- Left support between a rover's main deck and the arm deck above it.
- Datum: main deck's top, z = 0; x rearward, y right.
- Main deck: M3 thread at (−135.5, −48), 3.4 mm hole at (−11, −48).
- Arm deck: underside at z = 60, edge at y = −42, from x = −141 to 10; 3.4 mm holes at (−136, −36.5), (4, −36.5), screwed from above.
- Lidar: axis at x = −102, y = 0, body within y = ±31 and below z = 49. Its beam, at z = 39, must leave sideways and forward, back to x = −90.
- A charging plug stands at (18.5, −57) and needs 15 mm around it up to z = 30, and 8 mm above that.
- Load: 45 N downward or upward, from the arm reaching sideways.
- The wheel begins at y = −82.
- An M4 cap screw stands on the main deck at (−74, −61.5), its head 7 mm across; it is driven from above with this part in place.
- Indoors. 1,000 a year.

The hard part is to carry the arm deck without standing in the lidar's beam. Folded 1.52 mm 5052-H32 gives a thin wall with flanges at both ends.

The wall stands at y = −57, well outside the lidar. At z = 46 it leans inward at 45°, over 14 mm, to a top flange under the arm deck. Ahead of x = −74 the slope is cut back to a 7 mm strip along the top, and the wall's edge falls from 41.5 mm to 18 at the front. At x = −90 the edge is about 38.5 mm high, just under the beam.

The foot ends at x = −5, which leaves the charging plug free, while the top runs on to x = 10. Three openings lighten the wall.

The top flange and the rear of the foot have 4.2 mm holes for pressed M3 nuts; the front of the foot has a plain 3.4 mm hole.

The model, in CadQuery:

```python
"""Wing left."""

import math
import cadquery as cq

THIN = 1.52
M3_HOLE = 3.4
CLINCH_HOLE = 4.2
ARM_POST_L = 45
POST_HEAD_L = 15
WING_Y, WING_KNEE, WING_H, WING_FRONT, WING_TAIL = 57, 46, ARM_POST_L + POST_HEAD_L, -141, 10
WING_FEET, WING_TOPS = [(-135.5, 48), (-11, 48)], [(-136, 36.5), (4, 36.5)]


def outline(points, radius=0.0):
    """A polygon sketch, its corners rounded by radius, or by a point's third number."""
    sketch = cq.Sketch().polygon([p[:2] for p in points + points[:1]])
    for p in points:
        if r := p[2] if len(p) > 2 else radius:
            corner = cq.selectors.NearestToPointSelector((*p[:2], 0))
            sketch = sketch.reset().vertices(corner).fillet(r)
    return sketch.reset()


def side_plane(y):
    """Sketches on it are in x and z; it is extruded toward -y."""
    return cq.Workplane("XZ", origin=(0, y, 0))


def bend(body, start, end, corner, leg_a, leg_b, t=THIN):
    """Turns the sharp outer corner, a point in y and z, into a bend from x = start to x = end. The legs point away from it along the two walls."""
    at, a, b = cq.Vector(*corner), cq.Vector(*leg_a).normalized(), cq.Vector(*leg_b).normalized()
    half = a.getAngle(b) / 2
    setback, inward = 2 * t / math.tan(half), (a + b).normalized()
    centre = inward * (2 * t / math.sin(half))
    to_a, to_b = (centre - a * setback).normalized(), (centre - b * setback).normalized()

    rim = [inward * -0.5, a * setback - to_a * 0.3, centre, b * setback - to_b * 0.3]
    plane = cq.Workplane("YZ", origin=(start, 0, 0))
    waste = plane.polyline([(at + p).toTuple()[:2] for p in rim]).close().extrude(end - start)

    inner, outer = ([(at + centre - v * r).toTuple()[:2] for v in (to_a, inward, to_b)] for r in (t, 2 * t))
    section = (
        cq.Workplane("YZ", origin=(start, 0, 0))
        .moveTo(*outer[0])
        .threePointArc(outer[1], outer[2])
        .lineTo(*inner[2])
        .threePointArc(inner[1], inner[0])
        .close()
        .extrude(end - start)
    )
    return body.cut(waste).union(section)


lean = WING_H - WING_KNEE
top_y, slope_l, throat, heel = WING_Y - lean, lean * math.sqrt(2), -74, -5

wing = side_plane(WING_Y).placeSketch(
    outline([(WING_FRONT, 0), (heel, 0), (heel, 22.5, 1), (WING_TAIL, 41.5, 3), (WING_TAIL, WING_KNEE), (throat, WING_KNEE),
             (throat, 41.5, 1), (-129, 31, 2), (WING_FRONT, 18, 2)])
).extrude(THIN)
for window in (
    [(-118.5, 20), (-74.5, 20), (-75, 26), (-114.5, 23.5)],
    [(-69.5, 20), (-51.5, 20), (-59.5, 27.5), (-70, 26)],
    [(-53.5, 30.5), (-44, 21), (-28.5, 38.5), (-46.5, 38.5)],
):
    wing = wing.cut(side_plane(WING_Y).placeSketch(outline(window, 0.4)).extrude(THIN))

foot = (
    cq.Workplane("XY")
    .placeSketch(outline([(WING_FRONT, 42, 3), (heel, 42, 3), (heel, WING_Y), (WING_FRONT, WING_Y)]))
    .extrude(THIN)
    .pushPoints(WING_FEET[:1]).circle(M3_HOLE / 2).cutBlind(THIN)
    .pushPoints(WING_FEET[1:]).circle(CLINCH_HOLE / 2).cutBlind(THIN)
)
wing = bend(wing.union(foot), WING_FRONT, heel, (WING_Y, 0), (-1, 0), (0, 1))

slope = (
    cq.Workplane(cq.Plane(origin=(0, WING_Y, WING_KNEE), xDir=(1, 0, 0), normal=(0, -1, -1)))
    .placeSketch(outline([(throat, 0), (WING_TAIL, 0), (WING_TAIL, slope_l), (WING_FRONT, slope_l),
                          (WING_FRONT, slope_l - 7, 2), (throat, slope_l - 7, 2)]))
    .extrude(THIN)
)
wing = bend(wing.union(slope), throat, WING_TAIL, (WING_Y, WING_KNEE), (0, -1), (-1, 1))

top = (
    cq.Workplane("XY", origin=(0, 0, WING_H))
    .placeSketch(outline([(WING_FRONT, 31, 3), (WING_TAIL, 31, 3), (WING_TAIL, top_y), (WING_FRONT, top_y)]))
    .extrude(-THIN)
    .pushPoints(WING_TOPS).circle(CLINCH_HOLE / 2).cutBlind(-THIN)
)
wing = bend(wing.union(top), WING_FRONT, WING_TAIL, (top_y, WING_H), (-1, 0), (1, -1))

result = wing.mirror("XZ")
```
